- Bed for the lower run of a cable chain on top of a beam, and anchor of its fixed end.
- Datum: the first of four M3 threads in the beam's top edge, at x = 0, 112, 224 and 336 mm, all on the chain's centre line. Spacers 10 mm high stand on them, and the tray rests on these.
- A limit switch with its screws, 9 mm high, sits on the beam at x = 165 to 185.
- Chain: 36 mm wide, 22 mm high. Its crossbars run 2 mm above the surface it lies on.
- Fixed end: two M3 screws from below at x = 313, 22 mm apart.
- The loop begins between x = -76 and 59 as the axis travels.
- Chain and cables weigh under 10 N. Yearly need: 40.

A channel keeps the chain from wandering sideways, and sheet makes one cheaply at 40 a year: 5052-H32, 1.5 mm thick, lasered and bent twice with a 1.5 mm inside radius, then anodised.

It is 43 mm wide outside, so 40 mm inside, and the chain has 2 mm of play on each side between the walls. The floor is flat over 37 mm only, so after 0.5 mm the chain's lower edge rides up the bend, by 1.5 mm at most. The walls are 15 mm high. Above the floor that is 13.5 mm, more than half the chain's height, so a link can't climb out, yet the chain can be laid in from above.

The tray runs from x = -42 to 356. At the far end of travel the loop begins 34 mm beyond it, and the chain bridges that length by itself.

Four 3.4 mm holes fix it on the spacers. Low button heads, 1.65 mm high, pass under the crossbars. Two more holes take the chain's fixed end.

The model, in build123d:

```python
"""Chain tray. x = 0 here is x = 68 in the brief, so the first thread's hole is at -68; z = 0 is the tray's underside, on the spacers."""

from build123d import *

UP = (0, 0, 1)
RIGHT = (1, 0, 0)
AFT = (0, 1, 0)
HANGING = (Align.CENTER, Align.CENTER, Align.MAX)
CLEAR = {3: 3.4, 4: 4.5, 5: 5.5, 6: 6.6}


def grid(xs, ys):
    return [(x, y) for x in xs for y in ys]


def row(count, pitch, middle=0):
    return [middle + (k - (count - 1) / 2) * pitch for k in range(count)]


def at_z(points, z):
    return [(x, y, z) for x, y in points]


LINK_PITCH = 26
LOWER_LINKS = 14
UPPER_LINKS = 3
LOOP_X = -106
CHAIN_END_HOLES = row(2, 22)
TRAY_X = (-110, 288)
TRAY_T = 1.5
TRAY_W = 43
TRAY_H = 15
TRAY_SCREW_X = row(4, 112, 100)
FIXED_END_X, MOVING_END_X = (LOOP_X + (n - 0.5) * LINK_PITCH for n in (LOWER_LINKS, UPPER_LINKS))


def facing(points, way):
    """Places at the points, their z along way."""
    return [Plane(origin=p, x_dir=RIGHT if way[0] == 0 else AFT, z_dir=way).location for p in points]


def bore(points, way, d, depth):
    """Round holes into the face that looks along way."""
    with Locations(*facing(points, way)):
        Cylinder(d / 2, depth, align=HANGING, mode=Mode.SUBTRACT)


def slab(xs, ys, zs, mode=Mode.ADD):
    with Locations((xs[0], ys[0], zs[0])):
        Box(xs[1] - xs[0], ys[1] - ys[0], zs[1] - zs[0], align=Align.MIN, mode=mode)


def span(size, middle=0):
    return middle - size / 2, middle + size / 2


def bend(plane, centre, t, quadrant, length):
    """A right-angled bend of inside radius t, drawn on the plane and run along its normal."""
    with BuildSketch(plane, mode=Mode.PRIVATE) as ring:
        with Locations(centre):
            Circle(2 * t)
            Circle(t, mode=Mode.SUBTRACT)
            Rectangle(2 * t, 2 * t, align=tuple(Align.MIN if q > 0 else Align.MAX for q in quadrant), mode=Mode.INTERSECT)
    extrude(ring.sketch, amount=length, dir=plane.z_dir)


t, half = TRAY_T, TRAY_W / 2
with BuildPart() as tray:
    slab(TRAY_X, span(TRAY_W - 4 * t), (0, t))
    for s in (1, -1):
        bend(Plane.YZ.offset(TRAY_X[0]), (s * (half - 2 * t), 2 * t), t, (s, -1), TRAY_X[1] - TRAY_X[0])
        slab(TRAY_X, span(t, s * (half - t / 2)), (2 * t, TRAY_H))
    bore(at_z(grid(TRAY_SCREW_X, [0]) + grid([FIXED_END_X], CHAIN_END_HOLES), t), UP, CLEAR[3], t)

result = tray.part
```
